- Carries a bicycle cassette and drives the wheel through three pawls.
- Positions from the cassette's inner face, outboard positive.
- Cassette: nine splines, one groove wider; 34.5 mm over crests, 35 mm long, sprockets from 1.6 mm thick. Lockring 30.6 mm x 24 tpi.
- Bearings: 26 x 7 at -5.5, held by a DIN 472 circlip; 28 x 7 at 18. Both enter from outboard; inner rings are clamped solid.
- Dust lip: 29.5 mm smooth mouth, 25 to 29.
- Shaft seal, 35 mm bore: -6.5 to -2.5, where the shell ends.
- Ratchet ring, 31 mm over its crests: -16 to -7.
- Pawls: 3.8 mm heels, 7 mm wide, pivots at 12.5 mm radius, centred at -11.85, folding 15°. A 0.7 mm ring spring of 13.6 mm mean radius crosses them and needs an anchor.
- An 18 mm spacer passes through.
- 200 N m; 5,600 N per heel.
- No tooling for outside splines.
- 100,000 a year.

At 200 N m one 1.6 mm sprocket presses the spline flanks at up to about 800 MPa, so the body is 16MnCr5, case hardened to 58 HRC. Since we can't cut outside splines, it is investment cast with its grooves, then turned. Seats and seal land are ground after hardening.

The grooves run 1 mm behind the stop face, so the first sprocket bears over its whole thickness. Their roots are 32.3 mm across, which leaves 0.85 mm outside the lockring thread.

A 26.2 mm passage lets the deep bearing through and leaves a 0.9 mm shoulder for the outer one. That shoulder is 0.05 mm low, so the clamped inner rings set the spacing.

The 4 mm pawl pockets wrap the heels more than half way round and open at the inner end for milling. The spring groove is cut to 24 mm, so the spring's hoop bears on the pawls alone, and a 1.5 mm hole takes its end. One spline has a shallow recess at its foot.

The model, in FreeCAD:

```python
"""Freehub body, z from the pawl carrier's inner end, outboard positive: the cassette's inner face is at z = 15.5."""

import FreeCAD as App
import Part
from FreeCAD import Vector
from math import cos, degrees, radians, sin, sqrt

EDGE = 0.3  # broken edges
RUNNING_GAP = 0.5  # at each end of the ratchet
BEARING_D = 28
BEARING_W = 7
DEEP_BEARING_D = 26
CLIP_GROOVE_D = 27.2
CLIP_GROOVE_W = 1.3
SEAL_BORE = 35
SEAL_W = 4
OUTER_SEAT_D, DEEP_SEAT_D = (d - 0.01 for d in (BEARING_D, DEEP_BEARING_D))  # M6, ground in steel
BODY_FLOAT = 0.05
RING_W = 9
PAWLS = 3
PIVOT_R = 12.5
SLOT_W = 1
TANG_HOLE_D = 1.5
SHELL_L = 82
MOUTH_D = 29.5
SEAL_Z = SHELL_L - SEAL_W
RING_Z = SEAL_Z - RUNNING_GAP - RING_W
SPLINES, SPLINE_D, SPLINE_ROOT_D, CASSETTE_L = 9, 34.5, 32.3, 35  # HG cassette, 8 to 11 speeds
NOSE_L, GROOVE_W = 1.5, 6
KEY_GROOVE, KEY_W = 4, 7.8  # the groove that indexes the cassette is wider on its idle side
RUN_OUT = 1  # the grooves end so far behind the stop's face, and leave nine lugs of it
MARK_L, MARK_DEPTH = 6.5, 0.5  # a shallow recess at the foot of one spline
LOCKRING_D = 30.6
LOCKRING_L = 6
CARRIER_D, CARRIER_L, CARRIER_BORE = 30.4, RING_W, 18.5
STOP_D, STOP_T, STOP_Z = 38, 2, 15.5  # the cassette bears on this face
POCKET_D, POCKET_L, POCKET_FLOOR = 4, 7.3, 1.5
POCKET_LIP = 1.15  # keeps a free pawl's tip inside the main seal's lip
SPRING_GROOVE_D = 24  # so deep that the spring bears on the three pawls alone
DEEP_SEAT_Z, DEEP_SEAT_L, SEAT_RECESS, SEAT_RECESS_D = 10, 10, 0.5, 23.5
PASSAGE_D = 26.2  # clears the deep bearing, and leaves a shoulder for the outer one
BODY_L = STOP_Z + CASSETTE_L
SPRING_Z = POCKET_L / 2
KEY_SHIFT = degrees((KEY_W - GROOVE_W) / SPLINE_ROOT_D)
GROOVE_ANGLES = [(i + 0.5) * 360 / SPLINES + KEY_SHIFT * (i == KEY_GROOVE) for i in range(SPLINES)]
TANG_ANGLE = GROOVE_ANGLES[KEY_GROOVE]
SPACER_TUBE_L = 16.5
ROTOR_FACE = 19
RING_AT = ROTOR_FACE + RING_Z
BODY_AT = RING_AT + RUNNING_GAP
DEEP_BEARING = BODY_AT + DEEP_SEAT_Z
OUTER_BEARING = DEEP_BEARING + BEARING_W + SPACER_TUBE_L
OUTER_SEAT_Z = OUTER_BEARING - BODY_AT

ORIGIN, Z_AXIS = Vector(0, 0, 0), Vector(0, 0, 1)


def polar(radius, angle):
    return radius * cos(radians(angle)), radius * sin(radians(angle))


def spline_groove(width):
    """The cutter for one groove, along X."""
    root, half, outside = SPLINE_ROOT_D / 2, width / 2, STOP_D / 2 + 1
    foot = sqrt(root**2 - half**2)
    z = STOP_Z - RUN_OUT
    a, b = Vector(foot, -half, z), Vector(outside, -half, z)
    c, d = Vector(outside, half, z), Vector(foot, half, z)
    outline = Part.Wire([
        Part.LineSegment(a, b).toShape(),
        Part.LineSegment(b, c).toShape(),
        Part.LineSegment(c, d).toShape(),
        Part.Arc(d, Vector(root, 0, z), a).toShape(),
    ])
    cutter = Part.Face(outline).extrude(Vector(0, 0, CASSETTE_L + RUN_OUT - NOSE_L))
    upright = [e for e in cutter.Edges if e.BoundBox.ZLength > 1]
    return cutter.makeFillet(EDGE, upright)


def body_section():
    seat, deep, passage, land = OUTER_SEAT_D / 2, DEEP_SEAT_D / 2, PASSAGE_D / 2, SEAL_BORE / 2
    root, crest, thread_z = SPLINE_ROOT_D / 2, SPLINE_D / 2, BODY_L - LOCKRING_L
    seat_end, shoulder_z, deep_end = OUTER_SEAT_Z + BEARING_W, OUTER_SEAT_Z - BODY_FLOAT, DEEP_SEAT_Z + DEEP_SEAT_L
    return [
        (CARRIER_BORE / 2, 0),
        (CARRIER_D / 2 - EDGE, 0),
        (CARRIER_D / 2, EDGE),
        (CARRIER_D / 2, CARRIER_L),
        (land - 2 * EDGE, CARRIER_L),
        (land, CARRIER_L + 2 * EDGE),
        (land, STOP_Z - STOP_T),
        (STOP_D / 2, STOP_Z - STOP_T),
        (STOP_D / 2, STOP_Z),
        (crest, STOP_Z),
        (crest, BODY_L - NOSE_L - EDGE),
        (crest - EDGE, BODY_L - NOSE_L),
        (root, BODY_L - NOSE_L),
        (root, BODY_L),
        (LOCKRING_D / 2, BODY_L),
        (LOCKRING_D / 2, thread_z),
        (MOUTH_D / 2, thread_z),
        (MOUTH_D / 2, seat_end),
        (seat + EDGE, seat_end),
        (seat, seat_end - EDGE),
        (seat, shoulder_z),
        (passage, shoulder_z),
        (passage, deep_end + 1),
        (deep, deep_end),
        (deep, DEEP_SEAT_Z),
        (SEAT_RECESS_D / 2, DEEP_SEAT_Z),
        (SEAT_RECESS_D / 2, DEEP_SEAT_Z - SEAT_RECESS),
        (CARRIER_BORE / 2, DEEP_SEAT_Z - SEAT_RECESS),
    ]


points = [Vector(r, 0, z) for r, z in body_section()]
body = Part.Face(Part.makePolygon(points + points[:1])).revolve(ORIGIN, Z_AXIS, 360)

for i, angle in enumerate(GROOVE_ANGLES):
    groove = spline_groove(KEY_W if i == KEY_GROOVE else GROOVE_W)
    body = body.cut(groove.rotated(ORIGIN, Z_AXIS, angle))

mark = Part.makeBox(2 * MARK_DEPTH, 2 * GROOVE_W, MARK_L, Vector(SPLINE_D / 2 - MARK_DEPTH, -GROOVE_W, STOP_Z))
body = body.cut(mark)

# Pawl pockets: each wraps the heel by more than half a turn
pocket = Part.makeCylinder(POCKET_D / 2, POCKET_L, Vector(PIVOT_R, 0, 0)).fuse(
    Part.makeBox(2 * POCKET_D, PIVOT_R, POCKET_L, Vector(PIVOT_R - POCKET_FLOOR, -POCKET_LIP - PIVOT_R, 0))
).removeSplitter()
for i in range(PAWLS):
    body = body.cut(pocket.rotated(ORIGIN, Z_AXIS, i * 360 / PAWLS))

spring_groove_base = Vector(0, 0, SPRING_Z - SLOT_W / 2)
spring_groove = Part.makeCylinder(STOP_D / 2, SLOT_W, spring_groove_base).cut(
    Part.makeCylinder(SPRING_GROOVE_D / 2, SLOT_W, spring_groove_base)
)
tang_hole = Part.makeCylinder(TANG_HOLE_D / 2, CARRIER_D, Vector(0, 0, SPRING_Z), Vector(*polar(1, TANG_ANGLE), 0))
clip_groove = Part.makeCylinder(CLIP_GROOVE_D / 2, CLIP_GROOVE_W, Vector(0, 0, DEEP_SEAT_Z + BEARING_W))
body = body.cut(spring_groove).cut(tang_hole).cut(clip_groove)

result = body.removeSplitter()
Part.show(result)
```
